The sheet steel shell of a factory robot has a scanning slot all round, and this piece is the slot's floor. It closes the top of a 1.2 mm skirt that measures 791.6 × 560 mm outside, with 65 mm corner radii; the front is flat for 60 mm each side of the centre line and then bows back at R1000 to 9 degrees. From the centre of that rectangle, the slot's inner walls stand 236 mm to each side and 322 mm to front and rear. Each side wall has a window 69 mm long and 45 mm high, open at the bottom, with its middle 143 mm behind that centre; at the window's rear end the floor is notched over a length of 26 mm, out to 8 mm beyond the wall. Two scanners, 56 mm wide, stand 237 mm sideways and 322 mm lengthwise, at the left front and right rear. They look out diagonally and lift out upward. The shell is lowered over a frame whose upper part reaches 228 mm to each side. No working load; 500 a year.

With no load to carry, the ledge needs only to hold the skirt's shape and close the gap to the slot's walls. It is a flat ring of 1 mm DC01, laser-cut in one piece, which keeps the bowed front true to the skirt without a tool.

The outer edge is set in by 1.2 mm, so the ring drops inside the skirt and finishes flush with its top. The inner opening is 466 × 638 mm. That leaves a 3 mm land under each slot wall for welding, and passes the frame with 5 mm to spare on each side.

At the two scanners the ring is cut diagonally, 58 mm wide, which gives a scanner 1 mm on each side as it lifts out. The cuts run into the central opening. Two notches, 26 mm long, widen the opening at the sides.

The part in OpenSCAD (millimetres):

```openscad
/* Ledge. */

$fn = 96;

LENGTH = 791.6;
WIDTH = 560;
CORNER_R = 65;
// the front is flat in the middle and bows away to the corners
NOSE_FLAT = 60;
BOW_R = 1000;
BOW_ANGLE = 9;
COVER_T = 1;
SKIRT_T = 1.2;
SLOT_X = 236;
SLOT_Y = 322;
SLOT_LAND = 3;
// the ledge is notched at each window's rear end
SIDE_WINDOW_Y = 143;
SIDE_WINDOW = [69, 45];
LEDGE_NOTCH = [8, 26];
SCANNER_X = 237;
SCANNER_Y = 322;
SCANNER_TURN = 45;
SCANNER_W = 56;
SCANNER_WAY = SCANNER_W + 2;
eps = 0.01;

BOW_X = NOSE_FLAT + BOW_R * tan(BOW_ANGLE / 2);
CORNER_X = WIDTH / 2 - CORNER_R;
FRONT_CORNER_Y = -LENGTH / 2 + (CORNER_X - BOW_X) * tan(BOW_ANGLE) + CORNER_R / cos(BOW_ANGLE);
SCANNERS = [[SCANNER_X, -SCANNER_Y, -SCANNER_TURN], [-SCANNER_X, SCANNER_Y, 180 - SCANNER_TURN]]; // x looks out over the corner

function arc(centre, r, from, to, steps = 24) =
    [for (i = [0:steps]) let (a = from + (to - from) * i / steps) centre + r * [cos(a), sin(a)]];

// The points on +x, followed by their mirror images.
function both_sides(points) =
    concat(points, [for (i = [len(points) - 1:-1:0]) [-points[i].x, points[i].y]]);

// The body's outline, counter-clockwise, with rounded corners.
module body(inset = 0) {
    polygon(both_sides(concat(
        arc([NOSE_FLAT, BOW_R - LENGTH / 2], BOW_R - inset, -90, BOW_ANGLE - 90),
        arc([CORNER_X, FRONT_CORNER_Y], CORNER_R - inset, BOW_ANGLE - 90, 0),
        arc([CORNER_X, LENGTH / 2 - CORNER_R], CORNER_R - inset, 0, 90)
    )));
}

module rounded_rectangle(size, r) {
    offset(r = r)
        square([size.x - 2 * r, size.y - 2 * r], center = true);
}

module slot_opening() {
    rounded_rectangle([2 * (SLOT_X - SLOT_LAND), 2 * (SLOT_Y - SLOT_LAND)], 4);
}

module ledge() {
    difference() {
        linear_extrude(COVER_T)
            body(SKIRT_T);
        translate([0, 0, -eps])
            linear_extrude(COVER_T + 2 * eps) {
                slot_opening();
                for (s = SCANNERS)
                    translate([s.x, s.y])
                        rotate(s.z)
                            translate([-SCANNER_WAY / 2, 0])
                                rounded_rectangle([2 * SCANNER_WAY, SCANNER_WAY], 6);
                translate([0, SIDE_WINDOW_Y + (SIDE_WINDOW[0] - LEDGE_NOTCH[1]) / 2])
                    rounded_rectangle([2 * (SLOT_X + LEDGE_NOTCH[0]), LEDGE_NOTCH[1]], 2);
            }
    }
}

ledge();
```
